- Joins a lift cylinder to a dumper's shovel arm, and acts as the arm's end stop.
- Datum: the arm's inner face; distances run inboard.
- Arm: 15 mm steel plate with a 25.2 mm hole. The pin stays in it for good.
- Cylinder eye: 25 mm bore, 30 mm wide, centred at 38.5 mm. It has a bronze bush and its own grease nipple. It must come off for repair.
- Stop: an 8 mm plate centred at 18 mm, with a round cradle of 36 mm diameter.
- Loads: 15 kN from the cylinder, or 32 kN from the stop when the machine drives into a heap. If it lifts while it drives, both act: 15 kN from the cylinder and 25 kN from the stop, 62 degrees apart.
- The eye turns on the pin through about 120 degrees as the arm swings.
- Two a machine, 300 a year, in mud and grit.

Each load alone bends the pin by about 580 N m where it leaves the arm, and the two together by some 880 N m. A 36 mm collar there brings that down to about 190 MPa and fits the stop's cradle. It is 22.7 mm long, so it also spaces the eye from the arm.

Past the collar, a 24.9 mm journal carries the eye with 0.8 mm of play a side. The cylinder bends it with about 160 MPa at the shoulder. An M12 thread in its end takes a bolt and washer, which keep the eye on.

The shank passes through the arm and stands out 3 mm for a weld. If the collar's weld gave no help, the shank alone would see some 580 MPa. That calls for quenched and tempered 42CrMo4, which yields at about 750 MPa in this size and must be preheated before welding. The pin is turned from bar, and its journal is masked when the arm is painted.

The part in FreeCAD (millimetres):

```python
"""Crank pin.
z = 0 is the arm's inner face and z runs outboard, so the brief's distances are negative here.
The sizes named _Y, and CRANK_EYE, are measured from the machine's middle."""

import FreeCAD as App
import Part
from FreeCAD import Vector

PITCH = {5: 0.8, 6: 1, 8: 1.25, 10: 1.5, 12: 1.75, 16: 2, 20: 1.5, 30: 2}


def tapped(z, size, depth):
    """A blind thread and its drill hole, up into the face at z."""
    core = (size - PITCH[size]) / 2
    thread = Part.makeCylinder(size / 2, depth, Vector(0, 0, z))
    drill = Part.makeCylinder(core, 6, Vector(0, 0, z + depth))
    tip = Part.makeCone(core, 0, 0.6 * core, Vector(0, 0, z + depth + 6))
    return thread.fuse(drill).fuse(tip)


AXLE_THREAD = 25
PLAY, RUNNING = 0.8, 0.1  # end play a side, and the journal's clearance in the eye
SKIP_HIGH_Y = 362
RIM_W = 30
RIM_Y = SKIP_HIGH_Y + RIM_W
PIN_D = 25
ARM_Y = RIM_Y + 8
ARM_T = 15
CRANK_COLLAR = 36
LIFT_Y = 361.5
LIFT_RAM = (40, 50, 25, 186, 324, 48, 30)
CRANK_EYE = LIFT_Y - LIFT_RAM[6] / 2 - PLAY

r, shoulder, end, top = (PIN_D - RUNNING) / 2, LIFT_Y + LIFT_RAM[6] / 2 + PLAY - ARM_Y, CRANK_EYE - ARM_Y, ARM_T + 3
pin = Part.makeCylinder(r, top - end, Vector(0, 0, end))
pin = pin.makeChamfer(0.8, [e for e in pin.Edges if isinstance(e.Curve, Part.Circle)])
collar = Part.makeCylinder(CRANK_COLLAR / 2, -shoulder, Vector(0, 0, shoulder))
p = pin.fuse(collar).removeSplitter()
p = p.cut(tapped(end, 12, AXLE_THREAD)).removeSplitter()

result = p
Part.show(result)
```
